- Floor of the case for a drone's flight controller; holds the circuit board level and still, since it carries the gyroscope.
- Datum: the board's centre.
- Board: 46 x 60 x 1.6 mm, with 3.2 mm holes at (±19, ±26). Solder joints stand out below it by up to 3 mm.
- A cap, 51 x 65 mm and 15 mm high above this part's floor, closes the case. Four M3 x 16 screws go down through cap and board into this part.
- Underneath lies a soft foam pad, stuck to this part and to the deck.
- The deck has cable slots beyond X ±33 and battery hatches beyond Y ±43.
- Rotor vibration; some damp.
- 100 a year.

Four seats in one plane keep the board from being bent by its own screws, so I mill floor and bosses from one piece of aluminium, the bosses' tops in the same set-up.

The floor is 2 mm thick and 51 mm wide, like the cap. It is 77 mm long, so a 6 mm ledge shows at each end. That gives the foam a larger area to hold, and still stays short of the battery hatches.

The bosses are 6.4 mm across and 4 mm high, which keeps the solder joints 1 mm off the metal. Each is tapped M3 right through boss and floor. An M3 x 16 screw then engages by 5 mm and ends 1 mm inside the floor, clear of the foam.

CAD program (CadQuery, mm):

```python
"""Controller base. The origin is on its underside, straight below the board's centre."""

import cadquery as cq

FLIGHT_HOLES = (19, 26)
CASE = (51, 65, 15)
CASE_FLANGE = 77
CASE_FLOOR = 2
CASE_LIFT = 4
CASE_BOSS = 7
SIGNS = [(1, 1), (1, -1), (-1, 1), (-1, -1)]


def four(x, y):
    return [(sx * x, sy * y) for sx, sy in SIGNS]


def make_controller_base():
    spots = four(*FLIGHT_HOLES)
    height = CASE_FLOOR + CASE_LIFT
    plate = cq.Workplane("XY").rect(CASE[0], CASE_FLANGE).extrude(CASE_FLOOR).edges("|Z").fillet(4)
    bosses = cq.Workplane("XY").pushPoints(spots).circle((CASE_BOSS - 0.6) / 2).extrude(height)
    bores = cq.Workplane("XY").pushPoints(spots).circle(3 / 2).extrude(height)
    return plate.union(bosses).cut(bores)


result = make_controller_base()
```
